- Shares out the battery current of an electric quadcopter; one bar for each pole, 600 a year.
- Current: 110 A in hover, 300 A for short peaks. It comes in through one 16 mm² lead and leaves through four equal 6 mm² leads. A 1.5 mm² lead takes 3 A to a circuit board.
- Each lead ends in a ring lug for M5, 10 mm wide and 1 mm thick; the largest barrel is 10.5 mm across.
- The bar lies in an insulating block, in a channel 12.4 mm wide, 3 mm deep and 110 mm long. The block has room for screw tips beneath the bar.
- Lugs must come off singly, from above, for repair.
- Closed bay, but damp air and vibration.

With the feed on one of the two middle terminals, two rotor leads branch off to each side. No section then carries much more than half the current. A 12 × 5 mm bar keeps 7 × 5 = 35 mm² beside an M5 hole: 1.6 A/mm² in hover and 4.3 at peak.

The 5 mm thickness also gives each M5 thread six turns, so the screws need no nuts below. It stands 2 mm above the channel, which lifts the lugs clear of the block.

Six threads at 14 mm pitch leave 3.5 mm or more between neighbouring barrels. Two 4.5 mm holes, 46 mm from the middle, take the M4 screws that hold the bar down. At 102 mm it fits the channel with room to spare.

Copper flat bar needs only sawing, drilling and tapping in a jig. Tinning keeps the contact faces sound in damp air.

The part in CadQuery (millimetres):

```python
"""Bus bar."""

import cadquery as cq

BUS = (102, 12, 5)
BUS_SCREW_X = 46
TERMINALS = (-35, -21, -7, 7, 21, 35)
CLEAR = {3: 3.4, 4: 4.5, 5: 5.5, 6: 6.6}
SIDES = (1, -1)


def make_bus_bar():
    return (
        cq.Workplane("XY")
        .box(*BUS, centered=(True, True, False))
        .faces(">Z")
        .workplane(origin=(0, 0, BUS[2]))
        .pushPoints([(s * BUS_SCREW_X, 0) for s in SIDES])
        .hole(CLEAR[4])
        .faces(">Z")
        .workplane(origin=(0, 0, BUS[2]))
        .pushPoints([(x, 0) for x in TERMINALS])
        .hole(5)
    )


result = make_bus_bar()
```
